- Joins a robot arm's turning column to its pedestal. 300 a year.
- Datum: the column's axis and the pedestal's deck.
- Deck: 270 mm square, four M12 threads on a 225 mm square, two 8 mm dowels at (112.5, 90) and (−112.5, −90), standing 10 mm proud.
- Above: a reducer's fixed carrier, 136 mm across, its face 33 mm over the deck. Six M12 threads, one of them toward +x, and an 8 mm dowel at (43.3, −25), all on a 100 mm circle. The reducer's turning case starts 38 mm over the deck, inside radius 80.
- Old grease leaves the carrier's middle, inside an O-ring of 40 mm bore that seals on the plate, and must drain toward +y.
- An overrun stop stands at x = 109.5, y = 32 to 89, 26 mm up, on two M10 screws at y = 54 and 77. It takes 9.4 kN sideways, 67 mm over the deck.
- A 6 mm zero gauge stands at (−117, 80).
- Peak loads: 1,029 N m about the axis, 1,500 tipping.

The tipping moment must travel from a 100 mm screw circle to bolts on a 225 mm square, so I cast a plate with diagonal ribs in grey iron, which is stiff and takes a ground seat.

The plate stands on corner feet and arches 11 mm clear of the deck. That makes room for the carrier's screws, which go in from below before the plate is set down; their heads end 1 mm above the deck.

A ground recess, 136.03 mm across and 3 mm deep, centres the carrier. Its dowel only clocks it, so it gets a radial slot. One pedestal dowel has a reamed hole and the other a slot that points at the first, so the two can't fight.

A sump 34 mm across and 9 mm deep gathers old grease, and a drilled way leads it to an M8 plug at the side. Under the overrun stop the casting reaches down to the deck, which gives its M10 threads 26 mm of iron.

The part in CadQuery (millimetres):

```python
"""Top plate; z counts from the floor, and the pedestal's deck lies at z = 284."""

import math
import cadquery as cq

SEAT_Z = 379  # the reducer's seat under the turning column
DRAFT = 1.2
STOCK = 2.5  # on the machined faces of castings
LEAD = 0.5  # lead-in chamfer of seats and spigots
BORED_PLAY = 0.03
DOWEL = (8, 20)
DOWEL_RUN = 1  # a dowel that only clocks stands in a slot so much longer than wide, which points at the spigot or dowel that centres
GAUGE_PIN = (6, 12)
PITCH = {8: 1.25}
CLEAR = {12: 13.5}
CYCLO_CARRIER, CYCLO_FACE, CYCLO_OUT_PCD = 136, 62, 100
CARRIER_SCREWS = 6
CARRIER_PILOT = 3
DECK = 270
DECK_R = 25
DECK_Z = 284
DECK_PITCH = 225
DECK_DOWEL_Y = 90
PLATE_UNDER, PLATE_TOP, PLATE_FOOT = 295, 307, 58
SPOKE_Z, SPOKE_W = 312, (26, 44)
PLATE_BOSS, BOLT_SEAT, BOLT_SPOT = 172, 310, 26
CARRIER_SEAT, CARRIER_SPOT = 297, 20
BOSS_X, BOSS_D = 106.5, 28  # a bare boss at front and rear
GAUGE_AT, GAUGE_SPOT = (-117, 80), (12, 0.5)  # the zero gauge's place, and the diameter and depth of its spot face
SUMP = (34, 9)  # old grease leaves the reducer here
DRAIN_Y, DRAIN_Z, DRAIN_PAD, DRAIN_PLUG = 92, 311.5, (18, 13), 8
BASE_STOP_X, BASE_STOP_T, BASE_STOP_FOOT, BASE_STOP_HOLES = 109.5, 25, (32, 89), (54, 77)
PLATE_SEAT_Z = SEAT_Z - CYCLO_FACE + CARRIER_PILOT


def level(z, x=0, y=0):
    return cq.Workplane("XY", origin=(x, y, z))


def rounded(width, height, radius):
    return cq.Sketch().rect(width, height).vertices().fillet(radius)


def turn(points, z=0):
    """Revolves a half section of (radius, z) points about the z axis."""
    return cq.Workplane("XZ", origin=(0, 0, z)).polyline(points).close().revolve(360, (0, 0, 0), (0, 1, 0))


def fit(d):
    """The seat for a bought spigot, H7."""
    return d + BORED_PLAY


def dowel_hole(place, dowel, way):
    """Reamed for one half of a dowel."""
    reamed = place.circle(dowel[0] / 2).extrude(way * (dowel[1] / 2 + 1.5))
    return reamed.union(place.circle(dowel[0] / 2 - 0.1).extrude(way * (dowel[1] / 2 + 2.3)))


def dowel_slot(place, dowel, angle, way):
    """Takes the free half of a dowel between its flanks, and leaves it room along the angle."""
    width = fit(dowel[0])
    return place.slot2D(DOWEL_RUN + width, width, angle).extrude(way * (dowel[1] / 2 + 1.5))


def base_stop_pad(z, grown=0):
    length = BASE_STOP_FOOT[1] - BASE_STOP_FOOT[0]
    pad = rounded(BASE_STOP_T + 4 + grown, length + 4 + grown, 2 + grown)
    return level(z, BASE_STOP_X, sum(BASE_STOP_FOOT) / 2).placeSketch(pad)


def top_plate_casting():
    plate = level(PLATE_UNDER).placeSketch(rounded(DECK, DECK, DECK_R))
    part = plate.extrude(SPOKE_Z - PLATE_UNDER, taper=DRAFT)
    part = part.union(plate.extrude(DECK_Z - STOCK - PLATE_UNDER, taper=DRAFT, combine=False))

    wide = DECK / 2 - PLATE_FOOT
    arch = (
        cq.Workplane("XZ")
        .polyline([(-wide - 2, DECK_Z - 5), (wide + 2, DECK_Z - 5), (wide, PLATE_UNDER), (-wide, PLATE_UNDER)])
        .close()
        .extrude(DECK, both=True)
        .faces(">Z")
        .edges("|Y")
        .fillet(5)
    )
    for angle in (0, 90):
        part = part.cut(arch.rotate((0, 0, 0), (0, 0, 1), angle))

    reach = DECK * 0.75
    root, tip = SPOKE_W[0] / math.sqrt(2), SPOKE_W[1] / math.sqrt(2)
    low = [(root, 0), (reach, tip - reach), (reach, reach - tip)]
    # the ribs' flanks lean 20 degrees, so the field's point moves inward as it rises
    back = 8 * math.tan(math.radians(20)) / math.sin(math.atan2(reach - tip, reach - root))
    high = [(x - back, y) for x, y in low]
    field = level(PLATE_TOP).polyline(low).close().workplane(offset=8).polyline(high).close().loft(ruled=True)
    for angle in range(0, 360, 90):  # four fields between the diagonal ribs
        part = part.cut(field.rotate((0, 0, 0), (0, 0, 1), angle))

    r, top = PLATE_BOSS / 2, PLATE_SEAT_Z
    part = part.union(
        turn([(0, PLATE_TOP - 1), (r + 3, PLATE_TOP - 1), (r, SPOKE_Z + 1), (r - 1, top + STOCK), (0, top + STOCK)])
    )
    for x in (BOSS_X, -BOSS_X):
        boss = cq.Solid.makeCone(BOSS_D / 2, BOSS_D / 2 - 2, BOLT_SEAT - PLATE_TOP + 1, cq.Vector(x, 0, PLATE_TOP - 1))
        part = part.union(cq.Workplane(obj=boss))

    # it bears on the deck under the base stop
    part = part.union(base_stop_pad(PLATE_UNDER).extrude(DECK_Z - STOCK - PLATE_UNDER, taper=DRAFT))
    part = part.union(base_stop_pad(PLATE_TOP - 1).extrude(BOLT_SEAT + STOCK - PLATE_TOP + 1, taper=5))
    drain_pad = level(PLATE_TOP - 1, 0, DRAIN_Y - 12).placeSketch(rounded(DRAIN_PAD[0], 24, 3))
    return part.union(drain_pad.extrude(DRAIN_PAD[1], taper=DRAFT))


part = top_plate_casting()

# machined faces
part = part.cut(level(DECK_Z).rect(DECK + 10, DECK + 10).extrude(-12))
part = part.cut(level(PLATE_SEAT_Z).rect(DECK, DECK).extrude(12))

# the carrier's seat, with its lead-in
r = fit(CYCLO_CARRIER) / 2
part = part.cut(turn([(0, 0), (r + LEAD, 0), (r, -LEAD), (r, -CARRIER_PILOT), (0, -CARRIER_PILOT)], PLATE_SEAT_Z))

# dowels
part = part.cut(dowel_hole(level(DECK_Z, DECK_PITCH / 2, DECK_DOWEL_Y), DOWEL, 1))
turned = -180 / CARRIER_SCREWS
plate_dowel = level(
    SEAT_Z - CYCLO_FACE,
    CYCLO_OUT_PCD / 2 * math.cos(math.radians(turned)),
    CYCLO_OUT_PCD / 2 * math.sin(math.radians(turned)),
)
part = part.cut(dowel_slot(plate_dowel, DOWEL, turned, -1))
foot_slot = level(DECK_Z, -DECK_PITCH / 2, -DECK_DOWEL_Y)
part = part.cut(dowel_slot(foot_slot, DOWEL, math.degrees(math.atan2(2 * DECK_DOWEL_Y, DECK_PITCH)), 1))

# screws to the deck and to the carrier
bolts = level(BOLT_SEAT).rarray(DECK_PITCH, DECK_PITCH, 2, 2)
part = part.cut(bolts.circle(BOLT_SPOT / 2).extrude(5))
part = part.cut(bolts.circle(CLEAR[12] / 2).extrude(-30))
plate_holes = level(CARRIER_SEAT).polarArray(CYCLO_OUT_PCD / 2, 0, 360, CARRIER_SCREWS)
part = part.cut(plate_holes.circle(CARRIER_SPOT / 2).extrude(-5))
part = part.cut(plate_holes.circle(CLEAR[12] / 2).extrude(25))

# zero gauge
gauge_hole = level(PLATE_TOP - GAUGE_SPOT[1], *GAUGE_AT)
part = part.cut(gauge_hole.circle(GAUGE_SPOT[0] / 2).extrude(5))
part = part.cut(dowel_hole(gauge_hole, GAUGE_PIN, -1))

# base stop
part = part.cut(base_stop_pad(BOLT_SEAT, 4).extrude(5))
base_stop_taps = level(BOLT_SEAT).pushPoints([(BASE_STOP_X, y) for y in BASE_STOP_HOLES])
part = part.cut(base_stop_taps.circle(10 / 2).extrude(DECK_Z - BOLT_SEAT))

# sump and drain
part = part.cut(level(PLATE_SEAT_Z - CARRIER_PILOT).circle(SUMP[0] / 2).extrude(-SUMP[1]))
drain_face = cq.Workplane("XZ", origin=(0, DRAIN_Y, DRAIN_Z))
part = part.cut(drain_face.circle(DRAIN_PLUG / 2).extrude(12))
part = part.cut(drain_face.circle((DRAIN_PLUG - PITCH[DRAIN_PLUG]) / 2).extrude(DRAIN_Y - SUMP[0] / 2 + 2))

result = part
```
